A thin brass air pipe runs down the laser cutter's head and needs one firm fixing point, under the shelf of the focus motor.

From the motor's axis, x right and y rearward:
- The shelf is flat underneath. Two of the motor's M2.5 screws come up through it at x 11.5, y 11.5 and -11.5. Their heads are 4.5 mm across.
- The pipe is 4 mm in diameter and runs front to rear at x 16.5. It is straight from y -8 to y 23, and its top is 1 mm below the shelf.
- The head's cover begins at x 19.6, and a steel plate at y 20. The plate ends at x 8.1, so the pipe passes beside it.

The screws are already in the motor when the pipe goes in from the right, and they should stay there when it is taken off. The pipe weighs about 9 g and is shaken at 6.4 m/s², with a soft hose on each end. Volume is 15,000 a year.

The gap between shelf and pipe is 1 mm, so the part is a flat plate of just that thickness, 10.5 x 32 mm. The pipe is soldered along its underside, and the plate is clamped under two screws that the motor has anyway.

Instead of holes it has two slots, 2.9 mm wide and open toward the motor. With the screws loosened, pipe and tab slide in from the right, and nothing has to be taken out. The slots' round ends stop on the screws, which also sets the pipe's position.

The plate ends level with the pipe's outer side, at x 18.5, so it stays clear of the cover. Between screw heads and pipe there is 0.75 mm. The length of 32 mm leaves 3 mm of metal outside each slot, and 24 mm of straight pipe to solder.

Brass takes solder as readily as the pipe does, and needs no coating. It is stamped from strip and tumbled.

The model, in OpenSCAD:

```openscad
// Pipe tab. Here x runs from the laser nozzle's axis and z from the table:
// the motor's axis is at x 72, y 0, and the shelf's underside at z 185.

$fn = 96;

BRACKET_T = 2;
NEMA_11 = 23;
Z_SCREW_X = 72;
Z_MOTOR_Z = 187;
PIPE_D = 4;
PIPE_TAB_T = 1;
PIPE_X = 88.5;
PIPE_Z = Z_MOTOR_Z - BRACKET_T - PIPE_TAB_T - PIPE_D / 2;
SIDES = [-1, 1];
CLEARANCE = 2.9;  // hole for an M2.5 screw
eps = 0.01;

module oblong(u0, u1, v0, v1, r) {
    translate([u0 + r, v0 + r])
        offset(r = r)
            square([u1 - u0 - 2 * r, v1 - v0 - 2 * r]);
}

module slot(u, v, length, width) {
    hull()
        for (s = SIDES)
            translate([u + s * (length - width) / 2, v])
                circle(d = width);
}

z0 = PIPE_Z + PIPE_D / 2;
z1 = Z_MOTOR_Z - BRACKET_T;

// soldered to the air pipe; its slots slide under two of the focus motor's screws
module tab() {
    difference() {
        translate([0, 0, z0])
            linear_extrude(z1 - z0)
                oblong(Z_SCREW_X + 8, PIPE_X + PIPE_D / 2, -16, 16, 1);
        translate([0, 0, z0 - eps])
            linear_extrude(z1 - z0 + 2 * eps)
                for (s = SIDES)
                    slot(Z_SCREW_X + NEMA_11 / 2 - 3, s * NEMA_11 / 2, 6 + CLEARANCE, CLEARANCE);
    }
}

tab();
```
